Four ingredient trays ride on this slide along the top of a feeder, 198 × 448 mm, and stop one after another at a single lifter. Measure from the middle of that top, x toward the pan, y along the travel, with the slide at mid-stroke. It runs 135.5 mm either way on low-friction strips, 0.6 mm high, at x -73 and 71. Two fixed guides, 26 mm long, stand at x -59, y ±35; their wings, 25.5 mm across, have their undersides at z 3. A pinion of module 1.5 with 20 teeth turns at x -25, between z 2 and 9, and pushes with up to 85 N. A Hall switch under the top, at x -25, y 162, finds mid-stroke by a 6 × 3 mm magnet glued into the slide's underside. Four tray carriers, 63 mm wide at 90 mm pitch, tip about a common 5 mm rod at x 84, z 8 and rest at z 10. Full trays weigh 2.4 kg together. The slide must be held down at every stop, yet lift off by hand for washing. 20,000 a year.

One moulding holds track, teeth and tray bays in line. Glass-filled PA6 is stiff enough for a length of 382 mm and carries the teeth: 85 N on a 7 mm face gives about 17 MPa at a tooth's root.

The deck is a shell with 2.5 mm walls, 11.4 mm high. A hollow spine of 24 × 27.4 mm along the far edge, and a bar at each end, stiffen it round the four open bays. Humps between the bays hold the rod in notches that meet from above and below, so no long core is needed.

Underneath, a channel runs over the guides, and lips 1.9 mm thick pass under their wings with 0.5 mm of play. The lips are interrupted. At each stop the guides have lips beneath them, but at mid-stroke each faces a gap of 30 mm, longer than its 26 mm, and the slide lifts off.

The channel's closed ends meet the guides as end stops.

CAD program (FreeCAD, mm):

```python
"""Rack."""

import math
import FreeCAD as App
import Part
from FreeCAD import Vector

WALL = 2.5
DRAFT = 1
PIN_DRAFT = 0.5
COVE = 1.2
THIN_COVE = 0.9
SHUT_OFF = 3  # the lean of faces on which a mould's halves shut
MAGNET_D = 6
MODULE = 1.5
TRAY_PITCH, TRAY_COUNT, RACK_Y = 90, 4, 9
TRAYS = [(k - (TRAY_COUNT - 1) / 2) * TRAY_PITCH for k in range(TRAY_COUNT)]
RACK_L, RACK_LEFT, RACK_RIGHT, RACK_DECK, RACK_GAP = 382, -99, 93, 12, 0.6
SPINE_W, SPINE_H, BAR_W, BAR_H, HUMP_W, HUMP_H = 24, 28, 22, 18, 25, 19
BAY_X, CARRIER_W, CARRIER_Z = -4, 63, 10
PIVOT_X = 84
PIVOT_Z = 8
PIVOT_D = 5
GUIDE_X, GUIDE_Y, GUIDE_W, GUIDE_L, LIP_W, LIP_TOP = -59, 35, 26, 26, 4, 2.5
LIPS = [(0, 40), *[(s * y, 54) for y in (77, 137) for s in (-1, 1)]]  # middle and length. They hold the rack down at every station; at mid-stroke it lifts off for washing
PINION_TEETH, PINION_X, HOME_AT = 20, -25, (-25, 162)
PINION_R = MODULE * PINION_TEETH / 2
STROKE = TRAYS[-1] + 0.5


def outline(corners):
    """A closed outline through corners (u, v) or (u, v, radius)."""
    points = [Vector(c[0], c[1], 0) for c in corners]
    bends = []
    for k, (p, corner) in enumerate(zip(points, corners)):
        if len(corner) == 2:
            bends.append((p,))
            continue
        radius = corner[2]
        a = (points[k - 1] - p).normalize()
        b = (points[(k + 1) % len(points)] - p).normalize()
        half = a.getAngle(b) / 2
        reach = radius / math.tan(half)
        middle = p + (a + b).normalize() * (radius / math.sin(half) - radius)
        bends.append((p + a * reach, middle, p + b * reach))
    edges = []
    for bend, following in zip(bends, bends[1:] + bends[:1]):
        if len(bend) == 3:
            edges.append(Part.Arc(*bend).toShape())
        edges.append(Part.LineSegment(bend[-1], following[0]).toShape())
    return Part.Wire(edges)


def rounded(w, d, r, at):
    x, y = at
    return outline([(x - w / 2, y - d / 2, r), (x + w / 2, y - d / 2, r), (x + w / 2, y + d / 2, r), (x - w / 2, y + d / 2, r)])


def block(w, d, r, z0, z1, at=(0, 0), draft=0):
    """A block w by d at z0, narrowing by the draft as it goes to z1."""
    height = abs(z1 - z0)
    inset = height * math.tan(math.radians(draft))
    if r:
        base = rounded(w, d, r, at).translated(Vector(0, 0, z0))
        tip = rounded(w - 2 * inset, d - 2 * inset, r - inset, at).translated(Vector(0, 0, z1))
        return Part.makeLoft([base, tip], True, True)
    wedge = Part.makeWedge(-w / 2, 0, -d / 2, -d / 2 + inset, -w / 2 + inset,
                           w / 2, height, d / 2, d / 2 - inset, w / 2 - inset)
    wedge.rotate(Vector(0, 0, 0), Vector(1, 0, 0), 90 if z1 > z0 else -90)
    wedge.translate(Vector(at[0], at[1], z0))
    return wedge


def brick(x0, x1, y0, y1, z0, z1, r=0, draft=0):
    return block(x1 - x0, y1 - y0, r, z0, z1, ((x0 + x1) / 2, (y0 + y1) / 2), draft)


def across(sketch, x0, x1):
    """An outline (y, z) carried along x."""
    wire = sketch.rotated(Vector(0, 0, 0), Vector(1, 1, 1), 120).translated(Vector(x0, 0, 0))
    return Part.Face(wire).extrude(Vector(x1 - x0, 0, 0))


def along(sketch, y0, y1):
    """An outline (x, z) carried along y."""
    wire = sketch.rotated(Vector(0, 0, 0), Vector(1, 0, 0), 90).translated(Vector(0, y0, 0))
    return Part.Face(wire).extrude(Vector(0, y1 - y0, 0))


def carrier_bays(grow):
    """Openings for the carriers, each with a ledge on which its carrier rests."""
    half = CARRIER_W / 2 + 0.4 + grow
    return [brick(x, RACK_RIGHT + 9, y - half - 0.2, y + half + 0.2, HUMP_H + 1, z, 1 + grow, PIN_DRAFT) for y in TRAYS for x, z in ((BAY_X - grow, CARRIER_Z - grow), (BAY_X + 6 - grow, -1))]


def rack_body(inset):
    i, end = inset, RACK_L / 2 - inset

    def ridge(x0, x1, y0, y1, top, axis):
        u0, u1 = (x0, x1) if axis == "Y" else (y0, y1)
        r = (u1 - u0) / 2 - 1
        arch = outline([(u0, RACK_GAP), (u1, RACK_GAP), (u1 - 0.6, top - i, r), (u0 + 0.6, top - i, r)])
        if axis == "Y":
            return along(arch, y0, y1).common(brick(x0 - 5, x1 + 5, y0, y1, 0, top, 0, 2))
        return across(arch, x0, x1).common(brick(x0, x1, y0 - 5, y1 + 5, 0, top, 0, 2))

    body = brick(RACK_LEFT + 5, RACK_RIGHT - 0.4 - i, 5 - end, end - 5, RACK_GAP, RACK_DECK - i, 0, 2)
    ridges = [ridge(RACK_LEFT + i, RACK_LEFT + SPINE_W - i, -end, end, SPINE_H, "Y")]
    for s in (-1, 1):
        y = s * (RACK_L / 2 - 1 - BAR_W / 2)
        ridges.append(ridge(RACK_LEFT + 8, RACK_RIGHT - i, y - BAR_W / 2 + i, y + BAR_W / 2 - i, BAR_H, "X"))
    for y in TRAYS[1:]:
        ridges.append(ridge(66 + i, RACK_RIGHT - i, y - (TRAY_PITCH + HUMP_W) / 2 + i, y - (TRAY_PITCH - HUMP_W) / 2 - i, HUMP_H, "X"))
    for part in ridges:
        body = body.fuse(part).removeSplitter()
    body = body.cut(carrier_bays(i)).removeSplitter()
    if inset:  # where the bays' walls meet the deck
        rims = [e for e in body.Edges
                if all(abs(v.Z - (RACK_DECK - i)) < 0.01 for v in e.Vertexes)
                and BAY_X - 2 * i < e.CenterOfMass.x < PIVOT_X
                and min(abs(e.CenterOfMass.y - y) for y in TRAYS) < CARRIER_W / 2 + i + 1]
        body = body.makeFillet(THIN_COVE, rims)
    return body


TOOTH_COUNT = 63


def guide_lips():
    return [block(LIP_W + 0.5, length, 0, RACK_GAP, LIP_TOP, (GUIDE_X + s * (GUIDE_W - LIP_W + 0.5) / 2, y)) for y, length in LIPS for s in (-1, 1)]


def lip_windows():
    """One through the deck over each lip. Its three free sides lean, and the fourth is the channel's wall."""
    flare = 2 * (RACK_DECK - LIP_TOP) * math.tan(math.radians(SHUT_OFF))
    walls = block(GUIDE_W + 0.4, RACK_L, 0, RACK_DECK, LIP_TOP, (GUIDE_X, 0), PIN_DRAFT)
    return [block(2 * LIP_W + flare, length + flare, 0, RACK_DECK, LIP_TOP, (GUIDE_X + s * GUIDE_W / 2, y), SHUT_OFF).common(walls) for y, length in LIPS for s in (-1, 1)]


def pivot_entry(reach):
    return Part.makeCylinder((PIVOT_D + 0.06) / 2, 8 + reach, Vector(PIVOT_X, RACK_L / 2 - 8, PIVOT_Z), Vector(0, 1, 0))


def spine_panel(side, reach):
    """The sunk panel in each end of the spine."""
    panel = rounded(SPINE_W - 7, SPINE_H - 8, 7, (RACK_LEFT + SPINE_W / 2, SPINE_H / 2 + 0.5))
    return along(panel, side * (RACK_L / 2 - 1.3), side * (RACK_L / 2 + reach))


def pivot_notches(side):
    """Notches from above (1) and below (-1) meet within each wall, and hold the pivot rod between them."""
    r, half = PIVOT_D / 2 + 0.05, CARRIER_W / 2 + 0.6 + WALL / 2
    notch = outline([(PIVOT_X - r, PIVOT_Z - side * r, r - 0.1), (PIVOT_X - r - 0.25, PIVOT_Z + side * 14),
                     (PIVOT_X + r + 0.25, PIVOT_Z + side * 14), (PIVOT_X + r, PIVOT_Z - side * r, r - 0.1)])
    ends = [12 - RACK_L / 2, *[y + s * half for y in TRAYS for s in (-1, 1)], RACK_L / 2 - 12]
    flare = 14 * math.tan(math.radians(SHUT_OFF))
    return [along(notch, y0 - flare, y1 + flare).common(brick(0, 2 * PIVOT_X, y0 - flare, y1 + flare, PIVOT_Z + side * 14, PIVOT_Z - side * PIVOT_D, 0, SHUT_OFF))
            for y0, y1 in list(zip(ends, ends[1:]))[side > 0::2]]


ceiling, stop = RACK_DECK - WALL, STROKE + GUIDE_Y + GUIDE_L / 2
pitch_x, step = PINION_X - PINION_R, math.pi * MODULE
root_x, flank = pitch_x - 1.25 * MODULE, MODULE * math.tan(math.radians(20))

rack = rack_body(0).cut(rack_body(WALL)).removeSplitter()

# underneath: a channel for the two guides, closed by the end stops, and the teeth
channel = brick(GUIDE_X - GUIDE_W / 2 - 2.2, root_x, -stop - 2, stop + 2, BAR_H, RACK_GAP, 0, PIN_DRAFT)
channel = channel.common(rack_body(1))
channel = channel.cut(block(GUIDE_W + 0.1, 2 * stop, 0, RACK_GAP, BAR_H, (GUIDE_X, 0), PIN_DRAFT))
rack = rack.fuse(channel).removeSplitter()
coves = [e for e in rack.Edges
         if e.Length > stop
         and min(abs(e.CenterOfMass.z - z) for z in (ceiling, RACK_DECK)) < 0.01
         and RACK_LEFT + SPINE_W - WALL < e.CenterOfMass.x < root_x - 1]
rack = rack.makeFillet(COVE, coves)  # along spine and channel
rack = rack.fuse(guide_lips()).removeSplitter()
rack = rack.cut(lip_windows()).removeSplitter()

tooth = outline([(root_x - 0.4, -step / 4 - 1.25 * flank), (root_x, -step / 4 + 0.06 - 1.25 * flank), (pitch_x + MODULE, flank + 0.06 - step / 4),
                 (pitch_x + MODULE, step / 4 - flank - 0.06), (root_x, step / 4 - 0.06 + 1.25 * flank), (root_x - 0.4, step / 4 + 1.25 * flank)])
tooth = Part.Face(tooth).extrude(Vector(0, 0, ceiling - 2))
teeth = [tooth.translated(Vector(0, (k - (TOOTH_COUNT + 1) / 2) * step - RACK_Y, 2)) for k in range(TOOTH_COUNT + 2)]
rack = rack.fuse(teeth).removeSplitter()

magnet_r = (MAGNET_D + 2.6) / 2
magnet_boss = Part.makeCone(magnet_r, magnet_r - 2.5 * math.tan(math.radians(DRAFT)), 2.5, Vector(*HOME_AT, ceiling + 0.5), Vector(0, 0, -1))
magnet_hole = Part.makeCylinder((MAGNET_D + 0.1) / 2, 2, Vector(*HOME_AT, ceiling - 2))
rack = rack.fuse(magnet_boss).removeSplitter().cut(magnet_hole)

for tools in (pivot_notches(1), pivot_notches(-1), [pivot_entry(1)], [spine_panel(1, 1), spine_panel(-1, 1)]):
    rack = rack.cut(tools)

result = rack.removeSplitter()
Part.show(result)
```
